Stock on a bench shear tries to tip up as it is cut. This foot, on the lower end of a vertical screwed rod, keeps it down, and the user also turns the rod by it.

Datum: the rod's axis.

- Rod: 12 mm diameter, weldable steel. The two must act as one piece.
- Cutting plane: 39 mm from the axis. Stay clear of it.
- Stock: sheet and flat bar, 1 to 6 mm high. It may lift by a few degrees before it is held.

The upward push is 1.8 kN. The rod bends if this acts more than 9 mm from its axis, so the shape must keep it within that. Bare, oily fingers must be able to turn it, and nothing may stand out below to mark the sheet. 2,000 a year.

A hand wheel wants to be wide, while the rod wants the push near its axis. A cone settles both. The disc is 55 mm across, but only the middle 16 mm is flat underneath. Outside that, the face rises at 5 degrees, so stock that lifts by less than this still bears at 8 mm from the axis and not at the rim.

The rim stays 11.5 mm clear of the cutting plane. The disc is 8 mm thick, of which 6.3 mm is left at the rim for the fingers; it is knurled there.

S235 is strong enough for this and welds well. The disc is drilled, coned, knurled and parted from bar in one turning. The 12.3 mm hole lets the rod slip in, stopping 1 mm short of the underside. That recess takes a weld that can be dressed flush, so nothing marks the sheet. A second weld goes on top.

The model, in FreeCAD:

```python
"""Hold-down disc."""

from math import radians, tan

import FreeCAD as App
import Part
from FreeCAD import Vector

DISC_D = 55
DISC_T = 8
DISC_HOLE_D = 12.3
DISC_LAND_D, DISC_CROWN = 16, 5  # coned at so many degrees outside the land, so that the work pushes along the rod


def crown(radius):
    return (radius - DISC_LAND_D / 2) * tan(radians(DISC_CROWN))


profile = Part.makePolygon([
    Vector(DISC_HOLE_D / 2, 0, 0),
    Vector(DISC_LAND_D / 2, 0, 0),
    Vector(DISC_D / 2, 0, crown(DISC_D / 2)),
    Vector(DISC_D / 2, 0, DISC_T),
    Vector(DISC_HOLE_D / 2, 0, DISC_T),
    Vector(DISC_HOLE_D / 2, 0, 0),
])
disc = Part.Face(profile).revolve(Vector(0, 0, 0), Vector(0, 0, 1), 360)

result = disc
Part.show(result)
```
